- The load floor of a toy's cart; it also carries the battery box.
- Datum: the middle of its upper face.
- Side plates have inner faces at x = ±29.5, and end walls at y = ±34. Each of the four has one slot for this floor, 11.2 long and 3 high, on the floor's centre line and level with it.
- The battery box, 33 wide and 67 long, stands in the middle. It is held by two M2 screws at x = 0, y = -12 and y = 18, with 5 mm washers and nuts below.
- The axle crosses beneath, at y = 8, with its top 8 mm below the datum.
- Loads: 59 g of box and cells, 50 g of cargo, and a hand leaning with 50 N.
- Dry rooms; 20,000 a year.

The four neighbours fix the plate at 59 x 68 mm, and each has a slot waiting. So the floor has one tab to each side, 11.4 wide, with slits that make its flanks springy. The tabs are 0.2 longer than the slots and lock the cart's box together without glue.

It is 3 mm plywood, laser-cut, which leaves 5 mm over the axle. Two 2.2 mm holes take the battery box's screws.

Under the box are two windows, 9 x 48 mm, at x = ±9.5. They leave a strip 10 mm wide down the middle, enough for the 5 mm washers. They also set the weakest section: about 20 mm of wood remains across them. With 50 N in the middle and the floor hung from its side tabs alone, that section bends at about 17 MPa, which plywood bears. The end tabs and the box's base help further.

The model, in CadQuery:

```python
"""Cart floor. The origin is the middle of its underside, 3 mm below the datum; z points up."""

import cadquery as cq

PLY = 3  # slots are cut to the thickness of the batch
WIDE_TAB = 11.4
LEAD_IN, LEAD_IN_L = 0.25, 0.7  # a tab's tip tapers by 20 degrees, so that it doesn't lock on the slot's edge
PRONG, SLIT = 2.6, 0.25  # two slits make a tab's flanks springy
SLIT_DEPTH, SLIT_HOOK = 2.5, 2.1
BAND_W = 53
SCREW_HOLE = 2.2
CART_W = BAND_W + 2 * PLY  # between the sides, which lie against the plywood hands of the figure that pulls the cart; these are BAND_W apart
TRAY_L = 68
WINDOW_W, WINDOW_L, WINDOW_X = 9, 48, 9.5  # in the floor, under the battery box
HOLDER_SCREWS = (-12, 18)


def tab(width):
    """A tab that points to +y from the middle of its root."""
    flank, tip, taper = width / 2, width / 2 - LEAD_IN, PLY - LEAD_IN_L
    return (
        cq.Workplane("XY")
        .polyline([(-flank, 0), (flank, 0), (flank, taper), (tip, PLY), (-tip, PLY), (-flank, taper)])
        .close()
        .extrude(PLY)
    )


def slits(width, hook=SLIT_HOOK):
    """The two slits of such a tab, which run on into the plate and turn outward."""
    inner, low = width / 2 - PRONG - SLIT / 2, -(SLIT_DEPTH + SLIT / 2)
    outer = inner + hook + SLIT / 2
    return (
        cq.Workplane("XY")
        .polyline([
            (inner, low),
            (outer, low),
            (outer, low + SLIT),
            (inner + SLIT, low + SLIT),
            (inner + SLIT, PLY),
            (inner, PLY),
        ])
        .close()
        .extrude(PLY)
        .mirror("YZ", union=True)
    )


def edge(shape, x, y, way):
    """Puts a tab's shape where it stands, and turns it the way it points: 0 up, 90 left, 180 down, -90 right."""
    return shape.rotate((0, 0, 0), (0, 0, 1), way).translate((x, y, 0))


floor = cq.Workplane("XY").rect(CART_W, TRAY_L).extrude(PLY)

for place in ((0, TRAY_L / 2, 0), (-CART_W / 2, 0, 90), (0, -TRAY_L / 2, 180), (CART_W / 2, 0, -90)):
    floor = floor.union(edge(tab(WIDE_TAB), *place)).cut(edge(slits(WIDE_TAB), *place))

result = (
    floor
    .pushPoints([(0, y) for y in HOLDER_SCREWS])
    .circle(SCREW_HOLE / 2)
    .cutThruAll()
    .pushPoints([(-WINDOW_X, 0), (WINDOW_X, 0)])
    .slot2D(WINDOW_L, WINDOW_W, 90)
    .cutThruAll()
)
```
